- Job: close the top of a racing drone's body, tie its four posts together and carry a video transmitter.
- Datum: centre line of the body, x to the rear.
- Posts: 5 mm across, threaded M3, at (-39.5, ±13) and (30.5, ±13), screwed from above.
- Camera: its 12 mm lens barrel, centred near x = -39, must be free to rise through this level from the front.
- Propellers: 127 mm discs turn at about this height round (-83, ±68.5) and (77, ±79). Keep 2 mm clear.
- Transmitter: held by 2.5 mm cable ties near the middle, which must not slide lengthwise.
- Load: up to 270 N of squeeze along x between front and rear posts, when a motor is knocked upwards.
- Mass: 4 g at most. Outdoor use, wet and vibrating.
- Quantity: 500 a year.

A squeezed thin plate fails by buckling, so that sets the thickness. At its weakest between the posts, 12 mm of width keeps full thickness. In 1.5 mm carbon-epoxy of 50 GPa it buckles at π² x 50,000 x 3.4 / 70² = 340 N, above the 270 N load. A 1 mm plate fails near 100 N.

To save mass, the plate is a 16.6 mm wide waist that spreads into four ears, each reaching 2.8 mm sideways from its screw centre. The front ears clear the propeller discs by 3.0 mm. Between them a round notch about 14 mm deep lets the lens rise.

Two notches on each side, 1.3 mm deep, seat the cable ties. A honeycomb window behind the camera notch and a forked tail remove more material. Hexagonal recesses 0.7 mm deep run along the edges of the upper face.

The plate is drilled, recessed and routed from sheet; the 1.3 mm corner radii in the honeycomb suit a 2 mm cutter.

CAD program (FreeCAD, mm):

```python
"""Top plate."""

from math import cos, pi, radians, sin, tan
import FreeCAD as App
import Part
from FreeCAD import Vector

M3_HOLE = 3.2
LEAD_IN = 0.3  # chamfer at the mouths that the frame's screws enter
FRONT_POST_X, REAR_POST_X, POST_Y = -39.5, 30.5, 13
POSTS = [(x, side * POST_Y) for x in (FRONT_POST_X, REAR_POST_X) for side in (1, -1)]
TOP_T, TOP_WAIST_Y, EAR_R = 1.5, 8.3, 2.8
NOSE = [(-31.5, 5.5, 7), (-45.5, 10, 1.5), (-45, POST_Y + EAR_R, 4.5), (-33, POST_Y + EAR_R, 15), (-14.5, TOP_WAIST_Y, 25)]  # camera notch and front ear
TAIL_OUTER_ANGLE, TAIL_INNER_ANGLE, TAIL_R = 32, 45, 30  # edges of the rear ear
CELL_AF, CELL_R = 6, 1.3
CELL_COLUMN, CELL_ROW = CELL_AF * cos(radians(30)), CELL_AF / 2
WINDOW_CELLS = [(-4, 0), (-5, 1)]
TAIL_CELLS = [(4, 0), (5, 1)]
RECESS_CELLS, RECESS_DEPTH = [(-5, 5), (-4, 4), (-3, 3), (-1, 3), (1, 3), (3, 3)], 0.7
NOTCH_COLUMNS, NOTCH_Y = (-1, 1), 7  # seats for cable ties


def rounded(corners):
    """The face inside corners (x, y, radius)."""
    points = [Vector(x, y, 0) for x, y, _ in corners]
    bends = []
    for i, (_, _, radius) in enumerate(corners):
        p = points[i]
        back = (points[i - 1] - p).normalize()
        ahead = (points[(i + 1) % len(points)] - p).normalize()
        half = back.getAngle(ahead) / 2
        reach = radius / tan(half)
        middle = p + (back + ahead).normalize() * (radius / sin(half) - radius)
        bends.append((p + back * reach, middle, p + ahead * reach, radius))
    edges = []
    for i, (start, middle, end, radius) in enumerate(bends):
        edges.append(Part.LineSegment(bends[i - 1][2], start).toShape())
        if radius:
            edges.append(Part.Arc(start, middle, end).toShape())
    return Part.Face(Part.Wire(edges))


def both_sides(points):
    """The points, then their mirror images across the centre line in reverse order."""
    return [*points, *[(x, -y, *rest) for x, y, *rest in reversed(points) if y]]


def honeycomb(centres, across_flats, radius, height):
    """Hexagonal prisms about the centres and their mirror images, merged, and rounded at every corner."""
    corner_r = across_flats / 2 / cos(radians(30))
    prisms = []
    for x, y in both_sides(centres):
        corners = [Vector(x + corner_r * cos(i * pi / 3), y + corner_r * sin(i * pi / 3), 0) for i in range(6)]
        hexagon = Part.Face(Part.makePolygon(corners + corners[:1]))
        prisms.append(hexagon.extrude(Vector(0, 0, height)))
    merged = prisms[0].multiFuse(prisms[1:]).removeSplitter()
    return Part.makeCompound([
        solid.makeFillet(radius, [e for e in solid.Edges if e.BoundBox.ZLength > height / 2])
        for solid in merged.Solids
    ])


def cell_centres(cells):
    return [(column * CELL_COLUMN, row * CELL_ROW) for column, row in cells]


def hole_rims(part, d, z):
    return [
        e for e in part.Edges
        if isinstance(e.Curve, Part.Circle) and len(e.Vertexes) == 1
        and abs(e.Curve.Radius - d / 2) < 0.001 and abs(e.Curve.Center.z - z) < 0.001
    ]


def top_blank():
    # The rear ear's two edges are tangent to a circle about its screw
    outer, inner = radians(TAIL_OUTER_ANGLE), radians(TAIL_INNER_ANGLE)
    reach = EAR_R / sin((inner - outer) / 2)
    x, y = REAR_POST_X + reach * cos((inner + outer) / 2), POST_Y + reach * sin((inner + outer) / 2)
    tail = [(x - (y - TOP_WAIST_Y) / tan(outer), TOP_WAIST_Y, TAIL_R), (x, y, EAR_R), (x - y / tan(inner), 0, 0)]
    notches = [(column * CELL_COLUMN, NOTCH_Y + CELL_AF / 2) for column in NOTCH_COLUMNS]
    blank = rounded(both_sides(NOSE + tail)).extrude(Vector(0, 0, TOP_T))
    return blank.cut(honeycomb(cell_centres(TAIL_CELLS) + notches, CELL_AF, CELL_R, TOP_T))


def top_window():
    return honeycomb(cell_centres(WINDOW_CELLS), CELL_AF, CELL_R, TOP_T)


def top_recesses():
    recesses = honeycomb(cell_centres(RECESS_CELLS), CELL_AF, CELL_R, RECESS_DEPTH)
    return recesses.translated(Vector(0, 0, TOP_T - RECESS_DEPTH))


part = top_blank()
part = part.cut(top_window())
part = part.cut(top_recesses())
for x, y in POSTS:
    part = part.cut(Part.makeCylinder(M3_HOLE / 2, TOP_T, Vector(x, y, 0)))
part = part.makeChamfer(LEAD_IN, hole_rims(part, M3_HOLE, TOP_T))

result = part
Part.show(result)
```
